Three pairs of links steer the fingers of a grab, and they all hang from one piece on the outside of its round housing. That piece is yours.

The housing is a chromed tube of 36 mm. Taking its axis and the height of the link pivots as datum, the three pivots lie 30 mm out, 120° apart, each level and tangential. Each pivot is a rivet with a 4 mm shoulder. The two links on it stand 3.28 mm apart, are 8 mm wide with round ends, and swing between 14 and 21° from plumb, outward. Together they push up with up to 23 N.

Separate rings, 45 mm across, back the piece above and below. Operators slide it a few millimetres to adjust the claw, so it must also lock at any height and angle by itself, with a hex key. It is on show. Quantity: 6,000 a year.

Three thin lugs on a ring would waste most of a turned blank, and 6,000 a year supports a die. So it is cast in zinc, bored on the mill, drilled in an indexing jig and chromed.

The die parts at pivot height, and 1° of draft runs both ways from there. The lugs are therefore thickest, 3.04 mm, right at the pivot, which leaves the links 0.24 mm of side play. Their noses are round, 7 mm high, and the pivot holes are 4.1 mm.

The ring is 42 mm across and 11.5 mm high, with a 36.2 mm bore and a small lead-in at the top so that it slides onto the tube. Its wall is only 2.9 mm, too thin for a good M4 thread. A flat pad midway between two lugs reaches 22.3 mm from the axis and gives the set screw 4.2 mm of thread.

The part in FreeCAD (millimetres):

```python
"""Collar."""

import math
import FreeCAD as App
import Part
from FreeCAD import Vector

FINGER_ANGLES = (90, 210, 330)
PIVOT_HOLE = 4.1
LUG_R = 30
EDGE = 0.3  # chamfer on bored and drilled edges
SLIDE_BORE = 36.2  # 0.2 of play on the housing, before plating
SET_SCREW_D = 4
COLLAR_SCREW_ANGLE = -60  # from the lug on +X
COLLAR_D, COLLAR_H = 42, 11.5
PAD_R, PAD_W = 22.3, 8.5  # gives the collar's set screw a full diameter of thread
LUG_H, LUG_FILLET = 7, 1
DRAFT = 1
FLAT_T = 3.04

Z = Vector(0, 0, 1)
LUG_ANGLES = [a - FINGER_ANGLES[0] for a in FINGER_ANGLES]


def polar(r, angle, centre=Vector(0, 0, 0)):
    a = math.radians(angle)
    return centre + Vector(r * math.cos(a), r * math.sin(a), 0)


def arc_points(centre, r, start, end):
    """Start, middle and end of an arc."""
    return [polar(r, a, centre) for a in (start, (start + end) / 2, end)]


def root_angle(width):
    """Half the angle that a lug or pad of that width takes up on the collar, with its fillets."""
    return math.degrees(math.asin((width / 2 + LUG_FILLET) / (COLLAR_D / 2 + LUG_FILLET)))


def boss_edges(angle, length, width, inset, z):
    """The outline of a lug or pad, from fillet to fillet."""
    corner = LUG_FILLET / 2
    root = root_angle(width)

    def at(x, y):
        return polar(x, angle) + polar(y, angle + 90) + Vector(0, 0, z)

    fillet_x = (COLLAR_D / 2 + LUG_FILLET) * math.cos(math.radians(root))
    fillet_y = width / 2 + LUG_FILLET
    corner_x, corner_y = length - corner, width / 2 - corner
    arcs = [
        arc_points(at(fillet_x, -fillet_y), LUG_FILLET + inset, angle + 180 - root, angle + 90),
        arc_points(at(corner_x, -corner_y), corner - inset, angle - 90, angle),
        arc_points(at(corner_x, corner_y), corner - inset, angle, angle + 90),
        arc_points(at(fillet_x, fillet_y), LUG_FILLET + inset, angle + 270, angle + 180 + root),
    ]
    edges = [Part.Arc(*arcs[0]).toShape()]
    for last, arc in zip(arcs, arcs[1:]):
        edges.append(Part.makeLine(last[2], arc[0]))
        edges.append(Part.Arc(*arc).toShape())
    return edges


def collar_plan(lugs, z):
    """The casting's outline at that height, drawn in from its parting at z = 0."""
    inset = abs(z) * math.tan(math.radians(DRAFT))
    bosses = [(COLLAR_SCREW_ANGLE, PAD_R, PAD_W)]
    if lugs:
        bosses += [(a, LUG_R + LUG_H, FLAT_T) for a in LUG_ANGLES]
    edges = []
    for i, (angle, length, width) in enumerate(bosses):
        edges += boss_edges(angle, length, width, inset, z)
        next_angle, _, next_width = bosses[(i + 1) % len(bosses)]
        start = angle + root_angle(width)
        end = next_angle - root_angle(next_width)
        if end < start:
            end += 360
        edges.append(Part.Arc(*arc_points(Vector(0, 0, z), COLLAR_D / 2 - inset, start, end)).toShape())
    return Part.Wire(edges)


def drafted(lugs, bottom, top):
    return Part.makeLoft([collar_plan(lugs, bottom), collar_plan(lugs, top)], True, True)


def collar_body():
    """The collar's outside as cast; the die parts at the pivots' height, z = 0."""
    half = LUG_H / 2
    body = drafted(True, -half, 0).multiFuse([
        drafted(True, 0, half),
        drafted(False, half, COLLAR_H - half),
    ]).removeSplitter()
    # round noses
    nose = Part.makeBox(LUG_R, 2 * FLAT_T, 2 * LUG_H, Vector(LUG_R, -FLAT_T, -LUG_H))
    nose = nose.cut(Part.makeCylinder(half, 2 * FLAT_T, Vector(LUG_R, -FLAT_T, 0), Vector(0, 1, 0)))
    for angle in LUG_ANGLES:
        body = body.cut(nose.rotated(Vector(0, 0, 0), Z, angle))
    return body


collar = collar_body()

# lead-in for the housing
top = COLLAR_H - LUG_H / 2
collar = collar.cut(Part.makeCylinder(SLIDE_BORE / 2, 2 * COLLAR_H, Vector(0, 0, top - 2 * COLLAR_H)))
collar = collar.cut(Part.makeCone(SLIDE_BORE / 2, SLIDE_BORE / 2 + EDGE, EDGE, Vector(0, 0, top - EDGE)))

# pivot holes, countersunk on the side where their rivets enter
entry = Vector(LUG_R, -FLAT_T / 2, 0)
pivot = Part.makeCylinder(PIVOT_HOLE / 2, FLAT_T + 1, entry, Vector(0, 1, 0))
sink = Part.makeCone(PIVOT_HOLE / 2 + EDGE, PIVOT_HOLE / 2, EDGE, entry, Vector(0, 1, 0))
for angle in LUG_ANGLES:
    collar = collar.cut(pivot.rotated(Vector(0, 0, 0), Z, angle))
    collar = collar.cut(sink.rotated(Vector(0, 0, 0), Z, angle))

# set screw
collar = collar.cut(Part.makeCylinder(
    SET_SCREW_D / 2,
    2 * PAD_R - SLIDE_BORE,
    polar(PAD_R, COLLAR_SCREW_ANGLE, Vector(0, 0, (COLLAR_H - LUG_H) / 2)),
    polar(-1, COLLAR_SCREW_ANGLE),
))

result = collar
Part.show(result)
```
